The lowest plate of an inspection drone carries its camera mount. Datum: plate centre, mm.

From above it is held by four M3 spacers at (±52, ±56). Below its centre sits the camera's socket, 30 across, with three M3 threads 11.5 from the centre at 60°, 180° and 300°. On top lies a video transmitter, 44 × 26, centred at (0, −38); its antenna, 8.5 thick, points straight down at (−14, −38). A panel connector with an 8 mm neck drops in from above at (14, 32), its mouth downward.

The camera pulls with 30 N at worst. The plate works outdoors, and every gram here flies. Number needed: 40 a year.

A 30 N pull at the centre, carried by spacers 52 mm to either side, bends the plate most beside the socket: 15 N × 40 mm = 0.6 N m. The section there is about 84 mm wide after the antenna's hole and a screw hole, so 2 mm of plate sees roughly 11 MPa. I keep 2 mm for stiffness, and take out area instead of thickness.

The plate is routed from 7075-T6 sheet and anodised. It is 116 × 124 mm over four ears at the spacers, with each side drawn in by 14 mm between them. Four 18 mm holes at (±33, ±36) lighten it further, clear of both the transmitter and the connector.

The antenna gets a 9.5 mm hole, 0.5 mm free all round, so the plate never loads it. The connector gets 8.2 mm, which centres its 8 mm neck to within 0.1 mm; the panel nut only clamps it. The seven screw holes are 3.4 mm.

The model, in build123d:

```python
"""Payload plate."""

import math
from build123d import *

def sin(a):
    return math.sin(math.radians(a))


def cos(a):
    return math.cos(math.radians(a))


def turned(point, a):
    """A point of the plan, turned by a about the origin."""
    x, y = point
    return x * cos(a) - y * sin(a), x * sin(a) + y * cos(a)


def ring_of(radius, count, first=0):
    return [turned((radius, 0), first + 360 * k / count) for k in range(count)]


def four(x, y):
    return [(x, y), (-x, y), (-x, -y), (x, -y)]


PLATE_T = 2
M3_CLEAR = 3.4
OUTLINE_R = 6
PAYLOAD_SIZE, PAYLOAD_SPACERS, PAYLOAD_WAIST = (116, 124), four(52, 56), 14
PAYLOAD_WINDOW, PAYLOAD_WINDOWS = 18, four(33, 36)
PAYLOAD_SCREWS = ring_of(11.5, 3, 60)
OUTLET_AT = (14, 32)
OUTLET_HOLE = 8.2
ANTENNA_AT = (-14, -38)
ANTENNA_HOLE = 9.5


def rounded(points, radius):
    with BuildSketch() as outline:
        Polygon(*points, align=None)
        fillet(outline.vertices(), radius)
    return outline.sketch


def waisted(size, waist):
    """A four-eared plate whose sides are drawn in."""
    x, y, ear = size[0] / 2, size[1] / 2, 16
    quarter = [(x - waist, y - ear - 2 * waist), (x, y - ear), (x, y), (x - ear, y), (x - ear - 2 * waist, y - waist)]
    half = quarter + [(-u, v) for u, v in reversed(quarter)]
    return rounded(half + [(-u, -v) for u, v in half], OUTLINE_R)


with BuildPart() as plate:
    with BuildSketch():
        add(waisted(PAYLOAD_SIZE, PAYLOAD_WAIST))
        with Locations(*PAYLOAD_WINDOWS):
            Circle(PAYLOAD_WINDOW / 2, mode=Mode.SUBTRACT)
    extrude(amount=PLATE_T)
    with Locations(*PAYLOAD_SPACERS, *PAYLOAD_SCREWS):
        Hole(M3_CLEAR / 2)
    with Locations(ANTENNA_AT):
        Hole(ANTENNA_HOLE / 2)
    with Locations(OUTLET_AT):
        Hole(OUTLET_HOLE / 2)

result = plate.part
```
